- Outer half of a robotic mower's front wheel. It closes the wheel and carries half the tread.
- Datum: the wheel's middle plane, on the axle; distances run outward, in mm.
- The inner half holds both bearings. Its hub, 27.4 across, reaches 19.5 past the plane, and the axle ends at 20.
- Its tread radius at the plane is 48. A lip on its rim, from 45.2 to 46.3 radius, stands 1.2 past the plane.
- Three bosses for 4.2 thread-forming screws end at the plane, on 26 radius, evenly spaced.
- Worst load: the whole mower on this one wheel, 110 N, possibly at the outer edge.
- It rolls through wet grass, sand and stones, and swivels on the spot.
- Needed: 40,000 a year.

The load can land on the outer edge, so this half has to pass it to the inner one. PA6-GF30 is stiff and tough enough with 3 mm walls, and an open-and-shut mould forms the half in one shot.

A groove in the rim takes the inner half's lip with about 0.2 of play all round, so the two treads stay in line. Three ribs run from the collar to the rim.

Three tubes bring the screw heads down to 3 mm from the middle plane. Screws of 13 mm then have 10 mm of thread in the inner half.

The outer face is closed except for the three screw holes, so grass can't wind round the axle's end, which stays 1 mm clear of it. A collar inside surrounds the hub with a narrow gap and keeps dirt that enters the wheel away from the bearing. The tread falls off toward its edge, so the wheel scrubs less when it swivels.

The part in build123d (millimetres):

```python
"""Caster outer half."""

import math
from build123d import *

WALL = 3.0
DRAFT = 1.0
BIG_PILOT = 3.3
BIG_CLEAR = 4.6
BIG_BOSS = 8.4
CASTER_R = 48
CASTER_HALF = 24
CASTER_CROWN = 5
CASTER_SCREW_R = 26
BEARING_X = 10
SEAT_RIBS = 12
SEAT_GRIP = 21.9
CUT = Mode.SUBTRACT


def ring_of(radius, count, start=0, x=0, y=0):
    return [(x + radius * math.cos(a), y + radius * math.sin(a)) for a in (math.radians(start + 360 * k / count) for k in range(count))]


def across(profile, x0, x1):
    """A side profile (y, z) drawn along x."""
    return Solid.extrude(Face(Wire.make_polygon([(x0, y, z) for y, z in profile])), (x1 - x0, 0, 0))


def turned(profile, at=(0, 0)):
    """A profile (r, z) revolved about a vertical axis; (r, z, None) is the middle of an arc, and (r, z, radius) a round corner."""
    points, edges = [Vector(p[0], 0, p[1]) for p in profile], []
    for k, p in enumerate(profile):
        a, b = points[k - 1], points[k]
        if None in p:
            edges.append(Edge.make_three_point_arc(a, b, points[(k + 1) % len(points)]))
        elif None not in profile[k - 1]:
            edges.append(Edge.make_line(a, b))
    section = Face(Wire(edges))
    for point, radius in ((point, p[2]) for point, p in zip(points, profile) if p[2:] and p[2]):
        section = section.fillet_2d(radius, section.vertices().sort_by_distance(point)[:1])
    return Pos(*at) * Solid.revolve(section, 360, Axis.Z)


def roots(solid, z, way):
    """The edges along which walls, ribs and bosses rise (way 1) or hang (way -1) from the level z."""
    floors = [face for face in solid.faces().filter_by(Plane.XY) if abs(face.center().Z - z) < 0.01 and face.normal_at().Z * way > 0]
    walls = {line for face in solid.faces() if (face.center().Z - z) * way > 0.1 for line in face.edges()}
    return ShapeList(line for face in floors for line in face.edges() if line in walls)


def peg(d, root, tip, at=(0, 0), draft=DRAFT, radius=0):
    """A round boss or core that is d across at its tip, whose edge may have a radius, and widens toward its root."""
    return turned([(0, root), (d / 2 + abs(tip - root) * math.tan(math.radians(draft)), root), (d / 2, tip, radius), (0, tip)], at)


def rod(d, z0, z1, at=(0, 0)):
    return Pos(*at, min(z0, z1)) * Solid.make_cylinder(d / 2, abs(z1 - z0))


def seat(d, mouth, floor, at=(0, 0), lead=0.5):
    """A bore with a lead-in at its mouth."""
    way = math.copysign(lead, floor - mouth)
    return turned([(0, mouth - way), (d / 2 + lead, mouth - way), (d / 2 + lead, mouth), (d / 2, mouth + way), (d / 2, floor), (0, floor)], at)


def pilot(d, mouth, floor, at=(0, 0)):
    """A cored hole for a thread-forming screw, with a lead-in and 0.6 degrees of draft."""
    way, r = math.copysign(0.4, floor - mouth), d / 2 + 0.06
    return turned([(0, mouth - way), (r + 0.4, mouth - way), (r + 0.4, mouth), (r, mouth + way), (r - abs(floor - mouth) * 0.0105, floor), (0, floor)], at)


def rib(a, b, root, tip, thick=1.8):
    """A drafted rib between two points of the plan."""
    way, grow = Vector(*b) - Vector(*a), abs(tip - root) * 0.012
    taper = lambda wide, long: across([(-wide / 2 - grow, root), (wide / 2 + grow, root), (wide / 2, tip), (-wide / 2, tip)], -long / 2 - 2, long / 2 + 2)
    return Plane(Vector(*a) + way / 2, x_dir=way) * (taper(thick, way.length) & Rot(0, 0, 90) * taper(way.length, thick))


CASTER_SCREWS = ring_of(CASTER_SCREW_R, 3, -90)
outer = True

r, half, edge_r, hub, end = CASTER_R, CASTER_HALF, CASTER_R - CASTER_CROWN, 13.7, BEARING_X + 9.5
with BuildPart() as wheel:
    add(turned([(r - WALL, 0), (r, 0), (r - 0.1, 6), (r - 1.6, 15, None), (edge_r + 0.5, half - 2), (edge_r - 1.5, half), (0, half), (0, half - WALL), (edge_r - 2.6, half - WALL), (r - WALL - 1.4, 14, None), (r - WALL - 0.1, 6)]))
    add([Rot(0, 0, turn) * rib((hub + 1 if outer else hub - 1, 0), (r, 0), half - 2, 2) & turned([(0, 0), (r - 1.5, 0), (r - 2.6, 14), (edge_r - 1.5, half - 1.5), (0, half - 1.5)]) for turn in (-30, 90, 210)])
    if outer:
        add([peg(12.6, half - 1, 0, at) for at in CASTER_SCREWS] + [peg(2 * hub + 4.4, half - 1, 13) - seat(2 * hub + 0.4, 13, half - WALL)])
        fillet(roots(wheel.part, half - WALL, -1), 1.2)
        add([peg(8.6, half + 1, WALL, at) for at in CASTER_SCREWS] + [rod(BIG_CLEAR, -1, 4, at) for at in CASTER_SCREWS], mode=CUT)
        add(turned([(r - WALL - 1, -1), (r - 1.4, -1), (r - 1.5, 1.5), (r - WALL - 1, 1.5)]), mode=CUT)
    else:
        add([peg(2 * hub, half - 1, -end, draft=0.55), *(peg(BIG_BOSS, half - 1, 0, at) for at in CASTER_SCREWS), turned([(r - WALL + 0.2, -1.2), (r - 1.7, -1.2), (r - 1.55, 1), (r - WALL + 0.1, 1)])])
        fillet(roots(wheel.part, half - WALL, -1), 1.2)
        add(turned([(0, -end), (11.8, -end), (11.35, 0.5 - end), (11.2, -BEARING_X), (9.9, -BEARING_X), (9.7, BEARING_X), (11.2, BEARING_X), (11.4, half - 1), (11.8, half), (0, half)]), mode=CUT)
        crush = across([(SEAT_GRIP / 2, BEARING_X - 0.5), (12, BEARING_X - 0.5), (12, BEARING_X + 8.8), (11.5, BEARING_X + 8.8), (SEAT_GRIP / 2, BEARING_X + 6.5)], -0.6, 0.6)
        add([Rot(0, flip, 360 * k / SEAT_RIBS) * crush for flip in (0, 180) for k in range(SEAT_RIBS)])  # ribs grip the 608 bearings and give way where the moulding comes out tight
        add([pilot(BIG_PILOT, 0, half - WALL, at) for at in CASTER_SCREWS], mode=CUT)

result = wheel.part
```
